While a winding machine winds one tooth of a stator, a guide on each side covers the next teeth, so that enamelled wire of 0.2 to 0.7 mm, under 2 to 20 N by its thickness, slides past them into the slot unscratched; 120 machines a year, with two stations each, need 480 guides. From the core's centre, x sideways and y toward the flyer, the core is 172 mm across and 16 high, the slot's mouth lies between x = 21 and 24, and a post offers two M8 threads at x = 224, y = 3, 20 above and below mid-height, in a flat face 32 wide that looks away from the flyer and 32° inward, along which the guide must be adjustable. The wire nozzle, 12 mm wide, circles at radius 83 with its tip at y = 96, and the guide moves 10 toward it for indexing.

Wire laid across the guide must slide toward the slot. The guide is therefore a wedge, 108 mm high at x = 141 and 18 at its rounded tip, which ends at x = 23, over the mouth's outer edge. Edges rounded to 2.5 mm protect the enamel.

The 6 mm plate curves away from the nozzle at an inside radius of 280. Even moved back by 10, it clears the nozzle by about 3.5 mm. Near the tip the plate, with its edge rounded, would pass the core's rim by only 2 mm, so a groove 22 high and 2 deep adds room.

A straight tail, 112 long, lies on the post. Two slots of 64 x 9 mm let it slide for setting. Its seat is ground to 5.8 mm after hardening, so it lies flat.

O1 is laser-cut, rolled, milled, hardened and polished, as running wire would groove soft steel. The shape is symmetrical about mid-height, so the same part, turned over, serves the other side.

The model, in build123d:

```python
"""Side guide. The right-hand one, about the core's centre; turned over, it is the left-hand one."""

import math
from build123d import *

def pm(size, middle=0):
    return (middle - size, middle + size)


def grid(xs, ys, zs):
    xs, ys, zs = [v if isinstance(v, (tuple, list)) else (v,) for v in (xs, ys, zs)]
    return [(x, y, z) for x in xs for y in ys for z in zs]


UP = (0, 0, 1)
DOWN = (0, 0, -1)
RIGHT = (1, 0, 0)
BACK = (0, 1, 0)
SIDES = (-1, 1)
CLEAR = {3: 3.4, 4: 4.5, 5: 5.5, 6: 6.6, 8: 9, 10: 11}
MANDREL_Y = 100
PIVOT_X = 194
PIVOT_Y = -1
ARM_ANGLE = 10
ARM_REACH = 80
GUIDE_R, GUIDE_APEX, GUIDE_ANGLE, GUIDE_T = 280, 85.5, 32, 6
GUIDE_TIP, GUIDE_TIP_H, GUIDE_PEAK, GUIDE_PEAK_H, TAIL_L, TAIL_H = 23, 10, 146, 54, 112, 30  # the tip covers the next tooth up to the slot's mouth
GUIDE_EDGE = 2.5  # the wire runs over tip and wing
GUIDE_WING = [(GUIDE_TIP, GUIDE_TIP_H + 2, 4), (GUIDE_PEAK, GUIDE_PEAK_H + 2, 5), (GUIDE_PEAK, TAIL_H, 4), (GUIDE_R, TAIL_H)]  # the upper half, seen from the front
GUIDE_RELIEF_X, GUIDE_RELIEF_H, GUIDE_RELIEF_DEPTH, GUIDE_RELIEF_SLOPE = 140, 22, 2, 4
TAIL_SCREW_Z, TAIL_SLOT_L = 20, 64
TAIL_T = GUIDE_T - 0.2  # its seat is ground flat after hardening
TAIL = Location((GUIDE_R * math.sin(math.radians(GUIDE_ANGLE)), GUIDE_APEX - GUIDE_R * (1 - math.cos(math.radians(GUIDE_ANGLE))), 0), -GUIDE_ANGLE)
TAIL_POST = (TAIL.inverse() * Location((PIVOT_X, PIVOT_Y - MANDREL_Y, 0), -ARM_ANGLE) * Pos(0, ARM_REACH)).position  # the screw on which the post turns, seen from the tail's root; the post's two threads lie at the same x
TAIL_SLOTS = grid(TAIL_POST.X + 12 - TAIL_SLOT_L / 2, pm(TAIL_SCREW_Z), 0)


def at(x=0, y=0, z=0, way=UP, turn=0):
    """A place whose z axis points along way."""
    return Plane((x, y, z), x_dir=BACK if way[0] else RIGHT, z_dir=way).location * Rot(0, 0, turn)


def block(xs, ys, zs, mode=Mode.ADD):
    with Locations((min(xs), min(ys), min(zs))):
        Box(*(abs(b - a) for a, b in (xs, ys, zs)), align=Align.MIN, mode=mode)


def notch(xs, ys, zs):
    block(xs, ys, zs, Mode.SUBTRACT)


def prism(corners, zs, plane=Plane.XY, mode=Mode.ADD):
    """An outline drawn on plane and extruded; a third number rounds that corner."""
    with BuildSketch(plane.offset(zs[0])) as outline:
        with BuildLine():
            Polyline(*[c[:2] for c in corners], close=True)
        make_face()
        for c in corners:
            if len(c) > 2:
                fillet(outline.vertices().sort_by_distance((*c[:2], 0))[0], c[2])
    extrude(outline.sketch, zs[1] - zs[0], dir=plane.z_dir, mode=mode)


tip, peak = GUIDE_WING[:2]
wedge = [tip, (2 * peak[0] - tip[0], 2 * peak[1] - tip[1])]
relief = [(GUIDE_RELIEF_H - 2 * k * GUIDE_RELIEF_SLOPE, k * GUIDE_RELIEF_DEPTH) for k in (-0.5, 1)]
axis, relief_angle = Axis((0, GUIDE_APEX - GUIDE_R, 0), DOWN), math.degrees(math.asin((GUIDE_RELIEF_X - GUIDE_RELIEF_H / 2) / GUIDE_R))
with BuildPart() as guide:
    with BuildSketch(Plane.YZ):
        with Locations((GUIDE_APEX + GUIDE_T / 2, 0)):
            Rectangle(GUIDE_T, 3 * GUIDE_PEAK_H)
    revolve(axis=axis, revolution_arc=GUIDE_ANGLE)
    prism(wedge + [(c[0], -c[1], *c[2:]) for c in wedge[::-1]], pm(GUIDE_R), Plane.XZ, Mode.INTERSECT)
    fillet([e for f in guide.faces().sort_by(SortBy.AREA)[-2:] for e in f.edges() if e.center().X < GUIDE_PEAK], GUIDE_EDGE)
    prism(GUIDE_WING + [(c[0], -c[1], *c[2:]) for c in GUIDE_WING[::-1]], pm(GUIDE_R), Plane.XZ, Mode.INTERSECT)
    with BuildSketch(Plane.YZ):  # the relief for the core's rim, and its round end
        Polygon(*[(GUIDE_APEX + y, side * d / 2) for side in SIDES for d, y in relief[::-side]], align=None)
    revolve(axis=axis, revolution_arc=relief_angle, mode=Mode.SUBTRACT)
    with Locations(Pos(axis.position) * Rot(0, 0, -relief_angle) * at(0, GUIDE_R + relief[0][1], 0, BACK)):
        Cone(relief[0][0] / 2, relief[1][0] / 2, relief[1][1] - relief[0][1], align=(Align.CENTER, Align.CENTER, Align.MIN), mode=Mode.SUBTRACT)
    with Locations(TAIL):
        block((0, TAIL_L), (0, GUIDE_T), pm(TAIL_H))
        notch(pm(TAIL_L), (TAIL_T, GUIDE_T + 1), pm(GUIDE_PEAK_H + 4))
    with BuildSketch(Plane(TAIL * at(way=BACK))):
        with Locations(*TAIL_SLOTS):
            SlotOverall(TAIL_SLOT_L, CLEAR[8])
    extrude(amount=GUIDE_T, mode=Mode.SUBTRACT)

result = guide.part
```
